A live pin leaves the end of an alumina tube inside a vacuum chamber. Your part closes the gap between them, gas-tight to both.

Zero is the tube's end face, positive into the vacuum, in mm. The tube's tip is 3.83 across back to -0.9, where it steps out to 4.65. The pin is 2.4 across, runs through the centre and ends at 12.7; its last 10 must stay bare. The pin's alloy grows about 5.5 ppm/K near room temperature, the alumina 7.

Both joints are made together with silver-copper filler at 800 to 830 °C, and the filler needs somewhere to sit before it melts. Alumina is weak in tension. Afterwards the joint sees -196 to 450 °C, and a lead may pull the pin's tip sideways with 15 N. We use 400 a year.

Since alumina dislikes tension, the metal goes outside it. A Kovar cup shrinks more than the ceramic on cooling from braze heat, so its skirt squeezes the tip.

The cup is thin so that it yields before the ceramic cracks: the floor is 0.3 and the skirt wall 0.325. The skirt's 3.95 bore leaves 0.06 a side for metallising, nickel and filler. It is 0.6 long and stops 0.3 short of the tube's step, where one filler ring sits.

A 0.3 floor alone would give the pin a very short joint. A hub 2.9 across and 0.5 high lengthens it to 0.8, with a 2.5 bore for a gap of 0.05 a side. The second ring lies on the hub, which blends into the floor with a 0.5 radius. The top is at 0.8, so 11.9 of pin stays bare.

Skirt, floor and bore are turned in one chucking, which keeps them concentric. The side pull on this thin floor needs a test.

The part in FreeCAD (millimetres):

```python
"""Cap. A thin cup that seals the pin to the insulator's tip; its floor lies on z = 0."""

import math

import FreeCAD as App
import Part
from FreeCAD import Vector

CAP_D = 4.6
CAP_T = 0.3  # floor of the cup
CAP_BORE = 2.5  # leaves the braze gap round the pin
CAP_HUB_D = 2.9
CAP_HUB_H = 0.5  # blends into the floor
SKIRT_BORE = 3.95  # the skirt shrinks onto the ceramic from outside as the braze cools
SKIRT_L = 0.6

foot = Vector(CAP_HUB_D / 2 + CAP_HUB_H, 0, CAP_T)
top = Vector(CAP_HUB_D / 2, 0, CAP_T + CAP_HUB_H)
outline = Part.makePolygon([
    top,
    Vector(CAP_BORE / 2, 0, top.z),
    Vector(CAP_BORE / 2, 0, 0),
    Vector(SKIRT_BORE / 2, 0, 0),
    Vector(SKIRT_BORE / 2, 0, -SKIRT_L),
    Vector(CAP_D / 2, 0, -SKIRT_L),
    Vector(CAP_D / 2, 0, CAP_T),
    foot,
])

# the hollow blend is centred above the foot, level with the top
reach = CAP_HUB_H * math.sqrt(0.5)
middle = Vector(foot.x - reach, 0, top.z - reach)
blend = Part.Arc(foot, middle, top).toShape()

profile = Part.Face(Part.Wire(outline.Edges + [blend]))
cap = profile.revolve(Vector(0, 0, 0), Vector(0, 0, 1), 360)

result = cap
Part.show(result)
```
